In a small robot's gearbox this gear turns the drive through a right angle: a 9-tooth acetal pinion on the motor (module 0.5, tip radius 2.85 mm) drives it at 8:3, and it drives a 36-tooth acetal spur gear (module 0.5, profile shifted by -0.3) at 3:1 on a parallel axis 12 mm away. With z = 0 on the motor's axis, it spins on a fixed 2 mm pin that crosses that axis; the motor pinion covers 5.2 to 10.2 mm from the pin, the spur gear lies from z = -1.2 to 0.8, a thrust face and rib stand at z = -4.4, and another gear on the pin must be held up at z = 3.25, clear of the motor pinion. It sees 6 N mm at stall and 4,320 rpm unloaded, in grease, and 40,000 are needed a year.

The two ratios fix the teeth: 24 on the face and 12 on the spur pinion. I mould both as one piece in PA6, because both mating gears are acetal and unlike plastics wear better together.

The face teeth stand on a disc 14.4 mm across and 1.3 mm thick, between radii of 5.9 and 6.9 mm, well inside the motor pinion's length. They are 1.05 mm high, and their root clears the pinion's tips by 0.15 mm. The force on them is only about 6 / 6.4 = 0.9 N. The disc's back runs 0.1 mm from the rib, so the gear cannot tilt far out of mesh.

The spur pinion reaches from the disc to z = 1.2 and covers the whole width of its mate. Its profile is shifted by 0.3, which avoids undercut at 12 teeth; the mate's shift of -0.3 balances it, so the axes stay 12 mm apart. Above it a 4.6 mm sleeve runs up to z = 3.25 and carries the next gear. The 2.2 mm bore turns freely on the pin.

The part in CadQuery (millimetres):

```python
"""Crown gear."""

from math import acos, cos, degrees, pi, radians, sin, tan
import cadquery as cq

PLAY = 0.2  # of a moulded or punched bore on its pin
LEAD_IN = 0.3
SLEEVE_D = 4.6
PIN_D = 2
MODULE, PRESSURE_ANGLE, BACKLASH, END_PLAY, ROOT_R = 0.5, 20, 0.1, 0.15, 0.12
MOTOR_TEETH = 9
CROWN_TEETH = 24
SMALL_TEETH = 12
MOTOR_SHIFT, SMALL_SHIFT = 0.2, 0.3
CROWN_Z, CROWN_ROOT_Z, CROWN_TIP_Z, CROWN_SPAN, CROWN_D, CROWN_PINION_Z = -4.3, -3, -1.95, (5.9, 6.9), 14.4, 1.2
THIRD_Z = 3.4


def polar(r, angle):
    return r * cos(radians(angle)), r * sin(radians(angle))


def level(z):
    return cq.Workplane("XY", origin=(0, 0, z))


def tooth_half_angle(teeth, shift, r):
    """Half the angle, in radians, that an involute tooth takes up at radius r."""
    pitch_r, alpha = MODULE * teeth / 2, radians(PRESSURE_ANGLE)
    thickness = MODULE * (pi / 2 + 2 * shift * tan(alpha)) - BACKLASH / 2
    there = acos(min(1, pitch_r * cos(alpha) / r))
    return thickness / (2 * pitch_r) + tan(alpha) - alpha - tan(there) + there


def spur(teeth, shift, z, gap_first=False):
    """A gear's outline at height z, with a tooth (or a gap) on +X."""
    pitch_r = MODULE * teeth / 2
    root, tip = pitch_r - MODULE * (1.25 - shift), pitch_r + MODULE * (1 + shift)
    foot = root + ROOT_R
    start = max(foot, pitch_r * cos(radians(PRESSURE_ANGLE)))
    middle = 0.6 * start + 0.4 * tip

    def at(k, side, r):
        return polar(r, (k + gap_first / 2) * 360 / teeth + side * degrees(tooth_half_angle(teeth, shift, r)))

    gear = level(z).moveTo(*at(0, -1, foot))
    for k in range(teeth):
        if start > foot:
            gear = gear.lineTo(*at(k, -1, start))
        gear = gear.threePointArc(at(k, -1, middle), at(k, -1, tip))
        gear = gear.lineTo(*at(k, 1, tip))
        gear = gear.threePointArc(at(k, 1, middle), at(k, 1, start))
        if start > foot:
            gear = gear.lineTo(*at(k, 1, foot))
        gear = gear.threePointArc(at(k + 0.5, 0, root), at(k + 1, -1, foot))
    return gear.close()


def bore(d, bottom, top):
    """A through bore with a lead-in at its lower end."""
    return (
        cq.Workplane("XZ")
        .polyline([(0, bottom), (d / 2 + LEAD_IN, bottom), (d / 2, bottom + LEAD_IN), (d / 2, top), (0, top)])
        .close()
        .revolve(360, (0, 0, 0), (0, 1, 0))
    )


def crown_tooth_section(radius):
    """The crown tooth that fits the motor pinion at that distance from the crown's axis."""
    rolling = radius * MOTOR_TEETH / CROWN_TEETH
    slope = tan(acos(MODULE * MOTOR_TEETH / 2 * cos(radians(PRESSURE_ANGLE)) / rolling))
    half = rolling * (pi / MOTOR_TEETH - tooth_half_angle(MOTOR_TEETH, MOTOR_SHIFT, rolling)) - BACKLASH
    foot, tip = (half - slope * (z + rolling) for z in (CROWN_ROOT_Z, CROWN_TIP_Z))
    points = [(-foot, CROWN_ROOT_Z), (foot, CROWN_ROOT_Z), (tip, CROWN_TIP_Z), (-tip, CROWN_TIP_Z)]
    return cq.Wire.makePolygon([cq.Vector(radius, y, z) for y, z in points], close=True)


tooth = cq.Solid.makeLoft([crown_tooth_section(r) for r in CROWN_SPAN], True)
teeth = (
    cq.Workplane("XY")
    .polarArray(0, 180 / CROWN_TEETH, 360, CROWN_TEETH)
    .eachpoint(lambda loc: tooth.moved(loc))
)
pinion = spur(SMALL_TEETH, SMALL_SHIFT, CROWN_ROOT_Z, gap_first=True).extrude(CROWN_PINION_Z - CROWN_ROOT_Z)
# carries the third gear above the motor pinion
sleeve = level(CROWN_PINION_Z).circle(SLEEVE_D / 2).extrude(THIRD_Z - END_PLAY - CROWN_PINION_Z)

result = (
    level(CROWN_Z)
    .circle(CROWN_D / 2)
    .extrude(CROWN_ROOT_Z - CROWN_Z)
    .union(teeth)
    .union(pinion)
    .union(sleeve)
    .cut(bore(PIN_D + PLAY, CROWN_Z, THIRD_Z))
)
```
